Each fin of our underwater vehicle is turned by a standard servo through one pair of spur gears. We need the gear on the servo, 80 a year.

The servo's output has a 25-tooth spline, 5.9 mm over the tips and 5.3 at the roots. It is 3.4 mm long, with an M3 thread 5 mm deep in its end. Under the spline the shaft is a plain 5.9 mm round, and the gear stops on that shoulder. Heights are from the spline's foot; the servo's case lies 0.4 mm below it.

The mating gear, of anodised 7075 aluminium, has 42 teeth, module 1, 20° pressure angle. Its axis is 35 mm away and its face runs from −0.2 to 5.3 mm. The servo stalls at 2 N m. It runs dry inside the hull.

The fitter has to see, without a tool, that the servo is centred when the gears go into mesh. At centre, one tooth of the mating gear points at the servo's axis.

The 35 mm centres and 42 teeth leave 28 teeth for this gear. At stall the teeth carry 2 / 0.014 = 143 N. Over a 5 mm face that is about 143 / (5 × 0.35) = 82 MPa at the root, which brass bears. C360 also turns, broaches and hobs cleanly. It runs dry against anodised teeth, whose oxide is harder than brass, so this gear is the one that wears: look at its teeth whenever the hull is open.

The blank is turned from bar, broached for the spline and then hobbed. The spline is cut 3.4 mm deep, with a plain 5.3 mm bore beyond it for the broach's chips. A 1.1 mm web closes the end and takes the screw's head. Teeth are thinned by 0.08 mm for backlash.

Five 5 mm holes lighten the disc on a 16 mm circle, at 60° steps. The sixth place stays solid and is the timing mark. It is centred on a tooth gap, because a tooth of the other gear enters there at neutral. The spline takes the gear only every 360 / 25 = 14.4°, so with the servo centred the mark can stand up to 7.2° off, which is 4.8° at the fin. The servo's centre pulse must then be trimmed until the mark faces the other gear's axis, before the gears go into mesh.

The part in build123d (millimetres):

```python
"""Servo pinion."""

import math
from build123d import *

def polar(r, angle):
    return r * math.cos(math.radians(angle)), r * math.sin(math.radians(angle))


CLEARANCE = {2: 2.4, 2.5: 2.9, 3: 3.4, 4: 4.5, 5: 5.5}
SLIP = 0.03  # added to the diameters of the spline cut in the gear, so that it slides on to the servo's
MODULE = 1
PINION_TEETH = 28
BACKLASH = 0.08
PINION_W, PINION_WEB = 5, 1.1
PINION_HOLE_D, PINION_HOLE_R = 5, 8
PINION_HOLE_ANGLES = [60 * k - 180 / PINION_TEETH for k in range(1, 6)]  # the place of the sixth is the timing mark: it faces the gear when the servo is centred
SPLINE_D = 5.9
SPLINE_ROOT_D = 5.3
SPLINE_TEETH = 25
SPLINE_Z = (12, 15.4)
UP = (Align.CENTER, Align.CENTER, Align.MIN)


def section(outside, inside=(), plane=Plane.XZ):
    """A closed outline: along the outside, and back along the inside."""
    points = [*outside, *reversed(inside)]
    with BuildSketch(plane) as sketch:
        with BuildLine():
            for a, b in zip(points, points[1:] + points[:1]):
                if len(b) == 3:
                    RadiusArc(a[:2], b[:2], -b[2])
                else:
                    Line(a[:2], b)
        make_face()
    return sketch.sketch


def axial(r, z, angles, way=1):
    """Places on a bolt circle, facing along z or against it."""
    return [Location((*polar(r, a), z), (0 if way > 0 else 180, 0, 0)) for a in angles]


def cut_at(places, outline):
    """A turned hole at each place."""
    with BuildPart(mode=Mode.PRIVATE) as tool:
        revolve(section(outline), Axis.Z)
    with Locations(*places):
        add(tool.part, mode=Mode.SUBTRACT)


def bored(places, d, depth, above=0.1):
    cut_at(places, [(0, above), (d / 2, above), (d / 2, -depth), (0, -depth)])


def gear_outline(teeth):
    """Involute teeth of 20 degrees, the first on +x."""
    pitch_r, pressure = MODULE * teeth / 2, math.radians(20)
    base, tip, root = pitch_r * math.cos(pressure), pitch_r + MODULE, pitch_r - 1.25 * MODULE
    involute = lambda r: math.tan(math.acos(base / r)) - math.acos(base / r)
    half = lambda r: math.degrees((math.pi * MODULE / 2 - BACKLASH) / 2 / pitch_r + involute(pitch_r) - involute(r))
    radii, step = [base + (tip - base) * (k / 4) ** 1.5 for k in range(5)], 360 / teeth
    with BuildSketch() as outline:
        with BuildLine():
            for a in (step * k for k in range(teeth)):
                for side in (-1, 1):
                    Line(polar(root, a + side * half(base)), polar(base, a + side * half(base)))
                    Spline(*[polar(r, a + side * half(r)) for r in radii])
                ThreePointArc(polar(tip, a - half(tip)), polar(tip, a), polar(tip, a + half(tip)))
                ThreePointArc(polar(root, a + half(base)), polar(root, a + step / 2), polar(root, a + step - half(base)))
        make_face()
    return outline.sketch


def spline_corners(play=0):
    """The servo's 25-tooth spline."""
    return [polar(((SPLINE_ROOT_D if k % 2 else SPLINE_D) + play) / 2, 180 * k / SPLINE_TEETH) for k in range(2 * SPLINE_TEETH)]


with BuildPart() as pinion:
    extrude(gear_outline(PINION_TEETH), amount=PINION_W, dir=(0, 0, 1))
    with BuildSketch():
        Polygon(*spline_corners(SLIP), align=None)
    extrude(amount=SPLINE_Z[1] - SPLINE_Z[0], mode=Mode.SUBTRACT)
    Cylinder(SPLINE_ROOT_D / 2, PINION_W - PINION_WEB, align=UP, mode=Mode.SUBTRACT)  # room for the broach's chips
    Cylinder(CLEARANCE[3] / 2, PINION_W, align=UP, mode=Mode.SUBTRACT)
    bored(axial(PINION_HOLE_R, PINION_W, PINION_HOLE_ANGLES), PINION_HOLE_D, PINION_W)

result = pinion.part
```
